When a circuit breaker opens on a fault, its arc is driven into a stack of nine steel plates and split up. Two side walls hold each stack; this is one of them, and the same part should fit both sides.
- Datum: the arc chamber's floor, and its face toward the moving arm's pivot.
- Plates: 19.6 mm wide between the walls. Each has a tab on either side, 8 mm long, 1.5 mm thick and 1.7 mm deep. The lowest tab is centred 9.9 mm from the face and 12.5 mm up, the others follow every 3.2 mm upward. All rise by 20 degrees away from that face.
- Chamber: 24 mm wide at the joint, 23.4 mm at the floor, 49.5 mm high. A vent plate stands 19.8 mm from the face.
- The stack is put together outside the breaker and must hold while it is lowered in.
- The plates must stay insulated from each other, through arcs of up to 25 kA.
- 600,000 a year, six per breaker.

The plates work only while they are insulated from each other; a metal wall would join them and short out the arcs between them. So the wall is plastic: flame-retardant polyamide with 30 % glass, which stiffens the narrow bars between the slots. How it stands up to the full fault current has to be tested.

It is a flat piece, 19.4 x 49.2 mm, which fills the chamber's side with 0.3 mm to spare in height. Between plates of 19.6 mm and a chamber that narrows to 23.4 mm there is 1.9 mm a side, and the wall takes 1.7 mm of it, the depth of the tabs.

Nine slots go right through at 20 degrees, so the piece has no left or right. Each is 7.92 mm long for a tab of 8 mm. That light press holds the stack together for handling; later the chamber does. Bars of 1.5 mm remain between slots.

One injection shot forms all nine slots, which suits 600,000 a year.

CAD program (OpenSCAD, mm):

```openscad
// Chute wall, seen from the side: x runs away from the moving arm's pivot, y up.
// The origin is not the brief's datum: the chamber's face is at x = 32.6, its floor at y = 4.

$fn = 96;

FLOOR = 4;
ROOF = 53.5;
SPLITTERS = 9;
SPLITTER_PITCH = 3.2;
SPLITTER_TILT = 20;
SPLITTER_AT = [42.5, 16.5];
TAB_L = 8;
CHUTE_T = 1.7;
CHUTE_Y = [33, 52.4];
CHUTE_H = ROOF - FLOOR - 0.3;
SHEET = 1.5;

module rounded_rectangle(size, r) {
    offset(r = r)
        square([size[0] - 2 * r, size[1] - 2 * r], center = true);
}

module wall() {
    linear_extrude(height = CHUTE_T, center = true)
        difference() {
            translate([(CHUTE_Y[0] + CHUTE_Y[1]) / 2, FLOOR + CHUTE_H / 2])
                rounded_rectangle([CHUTE_Y[1] - CHUTE_Y[0], CHUTE_H], 1);
            for (k = [0 : SPLITTERS - 1])
                translate(SPLITTER_AT + [0, k * SPLITTER_PITCH])
                    rotate(SPLITTER_TILT)
                        square([TAB_L - 0.08, SHEET], center = true);
        }
}

wall();
```
